Centre section of a 2 kg tracked rover, between two side units. Sizes in mm from the middle of the front axle: x sideways, y back, z up.
- Side units meet it at x = ±50.5, with ends of radius 24 about y = 0 and 155. Each has 6.5 spigots, 1.5 long, with M3 screws at (y, z) = (8, 17), (8, -17), (60, 17), placed within 0.3, and an M4 axle at (155, 0). Leads and air must pass through. Their decks, underside at z = 21.6, need a ledge under the inner edge. A motor in each, 35.8 in diameter, from y = 72 to 122 at z = 0, reaches in to x = ±50.1.
- Lid, 91 × 145 × 3, from y = 5, held by hooks and bolts that reach up to 2.5 under the hatch's rim at z = 18.
- Removable covers over both upper ends, 88 wide, each held by two 6 × 2 magnets at x = ±20.5, z = 18.
- Battery 34 × 105 × 18, middle at y = 83.5, with a 10 wide strap.
- Circuit board on screws at x = 33, y = 40, 89, 128.
- Camera and lamp holders, finished beforehand, enter from above and are screwed to the floor. The cameras, with 16.5 lenses, look out of nose and tail at x = 0, z = 0; the front one tilts 10° down and 35° up. The lamp shines out of the nose at x = 33.5.
- Rocker switch in the tail, cut-out 19.2 × 13.
- Microphone, 6 × 2.7, in the nose at x = -24, z = 0.
- Video transmitter, 22 × 32 × 7, middle at x = -32, y = 120, 3 above the floor; its aerial, 5 in diameter, stands at x = -32, y = 160.
- Tow bar or its plug, 9 × 6, in the tail at x = 0, from z = -19 up, with a screw from below at y = 162.
- Track pull 16 N a side; dust; ten a year.

The body has to locate many things at once, and printing in PETG makes them all in one piece. It stands on its floor, with supports under the rim, the round ends and the heads of the side windows.

The shell is 2.4 mm thick and the side walls 3 mm. Because the spigots scatter by 0.3 mm, only the seat at y = 60 is round, at 6.9 mm. The farthest is a slot pointing at it, and the third is 7.5 mm and stands clear. Posts behind them hold M3 inserts. Windows of 37 × 22 and 56 × 31 mm pass leads and air.

The hatch, 84 × 137 mm, has a rim 3.6 mm thick that carries the lid in a rebate. A tongue 2.5 mm long and 3.3 mm thick carries each cover's top edge, so the magnets need only hold it home.

On the floor, rails 3.6 mm high leave a tunnel for the strap. Curbs 2 mm high with flared mouths guide the holders to their stops.

CAD program (FreeCAD, mm):

```python
"""Body."""

from math import asin, copysign, cos, dist, hypot, sin
import FreeCAD as App
import Part
from FreeCAD import Vector

SIDES = {"left": 1, "right": -1}
GAP = 0.3  # play of a printed fit
FIT = 0.1  # close play, on each side
LEAD_IN = 0.5
PITCH, LINKS, TEETH = 15.5, 32, 12
RUN = LINKS // 2 - TEETH // 2  # links in a straight run
WHEELBASE = RUN * PITCH
AXLE_HOLE = 4.3
M3_HOLE = 3.4
INSERT_M3 = 4
SPIGOT_FLOAT = 0.6  # further room in the seats that need not locate
PILOT_3 = 2.4
COUNTERSINK = 5.8
MAGNET_D, MAGNET_H = 6, 2
HULL_R, WALL, BODY_X, SIDE_WALL = 24, 2.4, 50.5, 3
ROOM_R, ROOM_X = HULL_R - WALL, BODY_X - SIDE_WALL
FLOOR = -ROOM_R
COVER_X, COVER_Y = 44, 1.5
REAR_SEAM_Z = 13
REAR_SEAM_LAND = 17.8
LIP_L = 2.5
LIP_PLAY = 0.2
HATCH_X, HATCH_Y, RIM_Z = 42, 9, 18
EYE = dict(x=0, low_z=0, low_r=12.5, high_z=10.5, high_r=8.3)
LAMP = dict(x=33.5, low_z=4, low_r=11, high_z=12.5, high_r=6.3)
RECESS_EDGE, EYE_COLLAR_Y, EYE_COLLAR_T = 1.8, -14, 1.6
MIC_X, MIC_HOLE, MIC_Y = -24, 4.8, -20
COVER_MAGNET_X, COVER_MAGNET_Z, MAGNET_PAD, MAGNET_PAD_L = 20.5, 18, 9, 4.5
POSTS = [(8, 17), (8, -17), (60, 17)]  # screws of the side units
POST_D = 9
SPIGOT_HOLE = 6.9
SPIGOT_L = 1.5
LEDGES, LEDGE_W, LEDGE_TOP = ((16, 54), (66, 118)), 3, 21.2  # carry the decks of the side units
LEAD_WINDOW, MOTOR_WINDOW = ((16, 53), (-6, 16)), ((68, 124), (-14, 17))
REAR_EYE_D = 19
TOW_Y, TOW_Z, TOW_W, TOW_H, TOW_SCREW = WHEELBASE + 2, -19, 9, 6, (0, WHEELBASE + 7, -21.8)
SWITCH_X, SWITCH_Y, SWITCH_PANEL = 28, WHEELBASE + 19, 1.6
LID_X, LID_Y, LID_T, LID_PROUD = 45.5, 5, 3, 0.6
LID_TOP = HULL_R + LID_PROUD
LID_Z = LID_TOP - LID_T
BATTERY_W = 34
BATTERY_Y = 83.5
RAIL_H = 3.6
STRAP_W = 10
BATTERY_Z, RAIL_X, RAIL_L, GUIDE_L = FLOOR + RAIL_H, 11.5, 41, 12
BOARD_X = 33
BOARD_Z = -16
BOARD_SCREWS_Y = (40, 89, 128)
VTX_X, VTX_Y, VTX_SIZE, VTX_RAISE = -32, 120, (22, 32, 7), 3
DIPOLE_Y = WHEELBASE + 5
DIPOLE_Z = -11
DIPOLE_D = 5
DIPOLE_SEAT = 6
CAMERA_W = 22
CAMERA_BACK = 11
HORN_CHEEK = 6.2
PIN_CHEEK = 4.5
HORN_T = 1.5
CRADLE_X = -CAMERA_W / 2 - GAP - HORN_CHEEK, CAMERA_W / 2 + GAP + PIN_CHEEK
SERVO_TOP = 15
SERVO_X = CRADLE_X[0] + HORN_T - SERVO_TOP
FOOT_W = 8
PIVOT_FOOT_W = 7
PIVOT_X = CRADLE_X[1] + 0.8
LED_HOLDER_W = 15
REAR_CAMERA_Y = WHEELBASE - CAMERA_BACK
BRACKET_X = SERVO_X - FOOT_W, PIVOT_X + PIVOT_FOOT_W
FEET = {  # screws through the floor
    "Servo bracket": [(x, y) for x in (SERVO_X - FOOT_W / 2, PIVOT_X + PIVOT_FOOT_W / 2) for y in (4, 26)],
    "LED holder": [(LAMP["x"] + x, 4) for x in (-3.5, 3.5)],
    "Rear camera holder": [(x, REAR_CAMERA_Y + 3) for x in (-7, 7)]}
CURB, CURB_L, CURB_PLAY = 2, 8, 0.2  # low curbs on the floor guide each holder to its stop
ROCKER_L = 21
ROCKER_W = 15
ROCKER_CUT_L = 19.2
ROCKER_CUT_W = 13
MIC_D = 6  # diameter of the can
MIC_H = 2.7  # height of the can, without terminals and cloth (0.2)


def both(size):
    return -size, size


def around(middle, size):
    return middle - size / 2, middle + size / 2


def block(xs, ys, zs):
    spans = (xs, ys, zs)
    return Part.makeBox(*[abs(b - a) for a, b in spans], Vector(*[min(span) for span in spans]))


def rod(d, start, end):
    way = Vector(*end) - Vector(*start)
    return Part.makeCylinder(d / 2, way.Length, Vector(*start), way)


def prism(points, way):
    """A polygon extruded along way."""
    return Part.Face(Part.makePolygon(points + points[:1])).extrude(way)


def slot(x, start, end, radius):
    """A face across x, half-round about two points given by y and z."""
    a, b = Vector(x, *start), Vector(x, *end)
    along = (b - a).normalize() * radius
    side = Vector(1, 0, 0).cross(along)
    return Part.Face(Part.Wire([
        Part.LineSegment(a - side, b - side).toShape(),
        Part.Arc(b - side, b + along, b + side).toShape(),
        Part.LineSegment(b + side, a + side).toShape(),
        Part.Arc(a + side, a - along, a - side).toShape()]))


def mouth(d, at, way):
    """The lead-in of a hole that runs from at along way."""
    return Part.makeCone(d / 2 + LEAD_IN, d / 2, LEAD_IN, Vector(*at), Vector(*way))


def countersunk(at, depth):
    """A screw hole that runs up from its countersink at at."""
    at = Vector(*at)
    hole = Part.makeCylinder(M3_HOLE / 2, depth, at)
    sink = Part.makeCone(COUNTERSINK / 2, M3_HOLE / 2, (COUNTERSINK - M3_HOLE) / 2, at)
    head = Part.makeCylinder(COUNTERSINK / 2, depth, at, Vector(0, 0, -1))
    return hole.fuse([sink, head])


def spigot_seats(places, d, face, depth):
    """Three seats in a side face: the last is round and locates, the farthest from it is a slot that points at it and clocks, the third stands clear."""
    *others, home = places
    clear, far = sorted(others, key=lambda place: dist(place, home))
    inner = face - copysign(depth, face)
    reach = SPIGOT_FLOAT / 2 / dist(home, far)
    dy, dz = (home[0] - far[0]) * reach, (home[1] - far[1]) * reach
    clocking = slot(face, (far[0] - dy, far[1] - dz), (far[0] + dy, far[1] + dz), d / 2)
    return [rod(d, (face, *home), (inner, *home)),
            clocking.extrude(Vector(inner - face, 0, 0)),
            rod(d + SPIGOT_FLOAT, (face, *clear), (inner, *clear))]


def hull_form(radius, x0, x1):
    """The hull's side outline, half-round about both axles."""
    return slot(x0, (0, 0), (WHEELBASE, 0), radius).extrude(Vector(x1 - x0, 0, 0))


def recess(x, low_z, low_r, high_z, high_r):
    """An egg-shaped opening in the nose."""
    lean = asin((low_r - high_r) / (high_z - low_z))
    (low_u, low_v), (high_u, high_v) = [(r * cos(lean), z + r * sin(lean)) for z, r in ((low_z, low_r), (high_z, high_r))]
    low_left, low_right = Vector(x - low_u, 0, low_v), Vector(x + low_u, 0, low_v)
    high_left, high_right = Vector(x - high_u, 0, high_v), Vector(x + high_u, 0, high_v)
    return Part.Face(Part.Wire([
        Part.Arc(low_left, Vector(x, 0, low_z - low_r), low_right).toShape(),
        Part.LineSegment(low_right, high_right).toShape(),
        Part.Arc(high_right, Vector(x, 0, high_z + high_r), high_left).toShape(),
        Part.LineSegment(high_left, low_left).toShape()]))


def centre_skin():
    """The shell from which the body and both covers are cut."""
    skin = hull_form(HULL_R, -BODY_X, BODY_X).cut(hull_form(ROOM_R, -ROOM_X, ROOM_X))
    for opening in (EYE, LAMP):
        skin = skin.cut(recess(**opening).extrude(Vector(0, -HULL_R - 1, 0)))
    # outer edges of both openings
    rims = [e for e in skin.Edges
            if all(abs(hypot(v.Y, v.Z) - HULL_R) < 1e-3 and abs(v.X) < ROOM_X for v in e.Vertexes)]
    skin = skin.makeFillet(RECESS_EDGE, rims)
    return skin.cut(rod(MIC_HOLE, (MIC_X, MIC_Y, 0), (MIC_X, -HULL_R - 1, 0)))


def front_cover_room():
    outline = [(-COVER_X, 0), (LAMP["x"], 0), (LAMP["x"], LAMP["high_z"]), (COVER_X, LAMP["high_z"]),
               (COVER_X, 2 * HULL_R), (-COVER_X, 2 * HULL_R)]
    return prism([Vector(x, COVER_Y, z) for x, z in outline], Vector(0, -2 * HULL_R, 0))


def rear_cover_room():
    return block(both(COVER_X), (WHEELBASE - COVER_Y, WHEELBASE + HULL_R), (REAR_SEAM_Z, 2 * HULL_R))


def cover_tongue(face_y, way):
    """It carries a cover's top edge from side to side, but for the magnets"""
    tip, top = face_y + way * LIP_L, ROOM_R - FIT - LIP_PLAY
    section = [(face_y, RIM_Z), (tip - way * LEAD_IN, RIM_Z), (tip, RIM_Z + LEAD_IN),
               (tip, top - LEAD_IN), (tip - way * LEAD_IN, top), (face_y, top)]
    tongue = prism([Vector(-COVER_X, y, z) for y, z in section], Vector(2 * COVER_X, 0, 0))
    return tongue.cut([block(around(x, MAGNET_PAD + 2 * GAP), (face_y, tip), (RIM_Z, top)) for x in both(COVER_MAGNET_X)])


def holder_seats():
    """Curbs with flared mouths, into which the holders slide along the floor"""
    seats = [(BRACKET_X, 0, 1), (around(LAMP["x"], LED_HOLDER_W), 0, 1), (both(CAMERA_W / 2), REAR_CAMERA_Y + FOOT_W, -1)]
    curbs, channels = [], []
    for (x0, x1), stop, way in seats:
        curbs.append(block((x0 - CURB_PLAY - CURB, x1 + CURB_PLAY + CURB), (stop - way * CURB, stop + way * CURB_L), (FLOOR - 1, FLOOR + CURB)))
        side = [(CURB_PLAY, stop), (CURB_PLAY, stop + way * (CURB_L - CURB)), (CURB_PLAY + LEAD_IN, stop + way * CURB_L)]
        outline = [(x1 + x, y) for x, y in side] + [(x0 - x, y) for x, y in side[::-1]]
        channels.append(prism([Vector(x, y, FLOOR) for x, y in outline], Vector(0, 0, CURB)))
    return curbs[0].fuse(curbs[1:]).removeSplitter().cut(channels)


hatch = HATCH_Y, WHEELBASE - HATCH_Y
rails = around(BATTERY_Y, RAIL_L)
body = centre_skin()
# rim of the hatch
body = body.fuse(block(both(ROOM_X), (COVER_Y, WHEELBASE - COVER_Y), (RIM_Z, ROOM_R + 1))).removeSplitter()
body = body.cut(block(both(HATCH_X), hatch, (RIM_Z, HULL_R)))
body = body.cut(front_cover_room()).cut(rear_cover_room())
body = body.cut(block(both(COVER_X), (WHEELBASE, WHEELBASE + REAR_SEAM_LAND), (0, REAR_SEAM_Z)))  # the seam's overhanging edge ends in a land
for face_y, way in ((COVER_Y, 1), (WHEELBASE - COVER_Y, -1)):
    body = body.fuse(cover_tongue(face_y, -way))
    for x in both(COVER_MAGNET_X):
        body = body.fuse(rod(MAGNET_PAD, (x, face_y, COVER_MAGNET_Z), (x, face_y + way * MAGNET_PAD_L, COVER_MAGNET_Z)))
        body = body.cut(rod(MAGNET_D + GAP, (x, face_y, COVER_MAGNET_Z), (x, face_y + way * MAGNET_H, COVER_MAGNET_Z)))
body = body.removeSplitter()
body = body.cut(block(both(LID_X + GAP), (LID_Y - GAP, WHEELBASE - LID_Y + GAP), (LID_Z, HULL_R)))  # the lid's rebate

# side walls: seats and ledges for the side units, the rear axle, windows for leads and air
for s in SIDES.values():
    for y, z in POSTS:
        body = body.fuse(rod(POST_D - 0.4, (s * ROOM_X, y, z), (s * HATCH_X, y, z)))
        body = body.fuse(block((s * ROOM_X, s * HATCH_X), around(y, POST_D - 0.4), (z, ROOM_R * z / abs(z)))).removeSplitter()
        body = body.cut(rod(INSERT_M3, (s * BODY_X, y, z), (s * HATCH_X, y, z)))
    body = body.cut(spigot_seats(POSTS, SPIGOT_HOLE, s * BODY_X, SPIGOT_L + GAP))
    body = body.cut(rod(AXLE_HOLE, (s * BODY_X, WHEELBASE, 0), (s * ROOM_X, WHEELBASE, 0)))
    for ys, zs in (LEAD_WINDOW, MOTOR_WINDOW):
        window = block((s * ROOM_X, s * BODY_X), ys, zs)
        body = body.cut(window.makeFillet(4, [e for e in window.Edges if e.BoundBox.XLength > 1]))
    for start, end in LEDGES:
        section = ((0, 0), (0, LEDGE_W + 1), (LEDGE_W, 1), (LEDGE_W, 0))
        body = body.fuse(prism([Vector(s * (BODY_X + x), start, LEDGE_TOP - z) for x, z in section], Vector(0, end - start, 0)))
body = body.removeSplitter()

# battery rails with a tunnel for the strap
for s in (1, -1):
    body = body.fuse(block((s * RAIL_X, s * BATTERY_W / 2), rails, (FLOOR, BATTERY_Z)))
    for y, way in zip(rails, (1, -1)):  # side guides
        body = body.fuse(block((s * RAIL_X, s * (BATTERY_W / 2 + 2)), (y, y + way * GUIDE_L), (FLOOR, BATTERY_Z + 4)))
body = body.removeSplitter()
body = body.cut(block(both(BATTERY_W / 2 + GAP), rails, (BATTERY_Z, 0)))
body = body.cut(block(both(BATTERY_W / 2), around(BATTERY_Y, STRAP_W + 0.8), (FLOOR, FLOOR + RAIL_H / 2)))

# posts of the board, ribs under the transmitter, screws of the holders
for y in BOARD_SCREWS_Y:
    body = body.fuse(rod(7, (BOARD_X, y, FLOOR), (BOARD_X, y, BOARD_Z)))
    body = body.cut(rod(PILOT_3, (BOARD_X, y, BOARD_Z), (BOARD_X, y, FLOOR - 1)))
for x in around(VTX_X, VTX_SIZE[0] - 6):
    body = body.fuse(block(around(x, 4), around(VTX_Y, VTX_SIZE[1]), (FLOOR, FLOOR + VTX_RAISE)))
body = body.fuse(holder_seats()).removeSplitter()
body = body.cut([countersunk((x, y, -HULL_R), WALL) for foot in FEET.values() for x, y in foot])

# the camera's recess runs on inward below the seam
collar = rod(2 * (EYE["low_r"] + EYE_COLLAR_T), (0, EYE_COLLAR_Y, 0), (0, -HULL_R, 0))
collar = collar.common(hull_form(ROOM_R + FIT, -ROOM_X, ROOM_X))
collar = collar.cut(rod(2 * (EYE["low_r"] + FIT), (0, 0, 0), (0, -HULL_R - 1, 0)))
body = body.fuse(collar.cut(front_cover_room()))

# microphone seat behind the small hole
seat = rod(MIC_D + 3.6, (MIC_X, MIC_Y + MIC_H, 0), (MIC_X, -HULL_R, 0))
seat = seat.common(hull_form(ROOM_R + 1, -ROOM_X, ROOM_X))
seat = seat.cut(front_cover_room().cut(hull_form(ROOM_R - GAP, -ROOM_X, ROOM_X)))
body = body.fuse(seat).removeSplitter()
body = body.cut(rod(MIC_D + GAP, (MIC_X, MIC_Y + MIC_H, 0), (MIC_X, MIC_Y, 0)))
body = body.cut(rod(MIC_HOLE, (MIC_X, MIC_Y, 0), (MIC_X, -HULL_R - 1, 0)))

# tail: switch panel, tow socket, seat of the video aerial and the rear camera's eye
tail = [
    block(around(SWITCH_X, ROCKER_L + 7), (SWITCH_Y - SWITCH_PANEL, WHEELBASE + HULL_R), both(ROCKER_W / 2 + 3.3)),
    block(both(TOW_W / 2 + 2.5), (TOW_Y, WHEELBASE + HULL_R), (-HULL_R, TOW_Z + TOW_H + 2.4)),
    rod(DIPOLE_D + 4, (VTX_X, DIPOLE_Y, -HULL_R), (VTX_X, DIPOLE_Y, DIPOLE_Z + DIPOLE_SEAT))]
for part in tail:
    body = body.fuse(part.common(hull_form(HULL_R - 0.5, -ROOM_X, ROOM_X)))
body = body.removeSplitter()
body = body.cut(rod(DIPOLE_D + GAP, (VTX_X, DIPOLE_Y, DIPOLE_Z), (VTX_X, DIPOLE_Y, 0)))
body = body.cut(mouth(DIPOLE_D + GAP, (VTX_X, DIPOLE_Y, DIPOLE_Z + DIPOLE_SEAT), (0, 0, -1)))
body = body.cut(block(around(VTX_X, 2), (WHEELBASE, DIPOLE_Y + 1), (FLOOR + VTX_RAISE, 0)))  # for its lead
body = body.cut(block(around(SWITCH_X, ROCKER_L + 2), (SWITCH_Y, SWITCH_Y + HULL_R), both(ROCKER_W / 2 + 1.1)))
body = body.cut(block(around(SWITCH_X, ROCKER_CUT_L + 2 * FIT), (WHEELBASE, SWITCH_Y), both(ROCKER_CUT_W / 2 + FIT)))
body = body.cut(block(both(TOW_W / 2 + GAP), (TOW_Y, WHEELBASE + HULL_R), (TOW_Z, TOW_Z + TOW_H + 0.4)))
body = body.cut(countersunk(TOW_SCREW, 2 * TOW_H))
body = body.cut(rod(REAR_EYE_D, (0, WHEELBASE, 0), (0, WHEELBASE + HULL_R + 1, 0)))

result = body.removeSplitter()
Part.show(result)
```
